A generator set is lifted by two posts that stand on its skid. Between their feet a cross member ties the two side rails together. Design that member.
- Datum: the centre of its top face; x across the set, y along it, z up.
- Side rails: flat inner faces at x ±460, welded.
- Lifting posts: hollow sections, 50 across and 80 along y, centred at x ±470. They stand at z 0 and lap 15 mm onto the member, welded all round.
- Battery tray: its wall is welded on at y 50, from x −460 to −206 and z −10 to −90. It brings about 0.2 kN.
- Proof lift: each post pulls up with 11.4 kN.
- Room below: the spill pan's floor lies at z −290.
- Oil, coolant and damp are possible.
- 300 a year.

Two posts pull upward just outside the member's ends, so it has to keep the rails from rolling and give the posts a flat seat. I make it a channel, laser-cut and folded from 4 mm S235, 920 mm long to fit between the rails, with its back up and its legs down.

The back is 100 mm wide. Its bends have 8 mm outside radius, which leaves 84 mm of flat for a post of 80, so no part of the post's foot hangs over a curve.

The legs are 80 mm deep. The battery tray's wall overlaps one of them by 70 mm, enough for a long weld.

Bending is slight. If the member alone had to resist the posts' offset of 10 mm, the proof lift would give 11,400 × 10 = 114,000 N mm. The two legs by themselves have 2 × 4 × 80² / 6 = 8,500 mm³, so that is 13 MPa. It has no holes, since everything is welded to it.

The model, in OpenSCAD:

```openscad
// Middle bearer, built on its back: its top face lies on z = 0 and its legs point up. It is turned over to go into the skid.

$fn = 96;

WIDTH = 1100;
SIDE = WIDTH / 2;
SKID_T = 4;
RAIL_W = 90;
WEB = SIDE - RAIL_W;
BEARER_W = 100;
BEARER_H = 80;

// A section w x h, standing on y = 0, with its two bottom corners rounded.
module trough(w, h, r) {
    hull() {
        for (side = [-1, 1])
            translate([side * (w / 2 - r), r]) circle(r);
        translate([-w / 2, r]) square([w, h - r]);
    }
}

// A plate w x h over all on z = 0, with flanges up on the north and south sides; the inside radius is t.
module tray(w, h, depth, t) {
    rotate([90, 0, 90])
        linear_extrude(w, center = true)
            difference() {
                trough(h, depth, 2 * t);
                translate([0, t]) trough(h - 2 * t, depth, t);
            }
}

tray(2 * WEB, BEARER_W, BEARER_H, t = SKID_T);
```
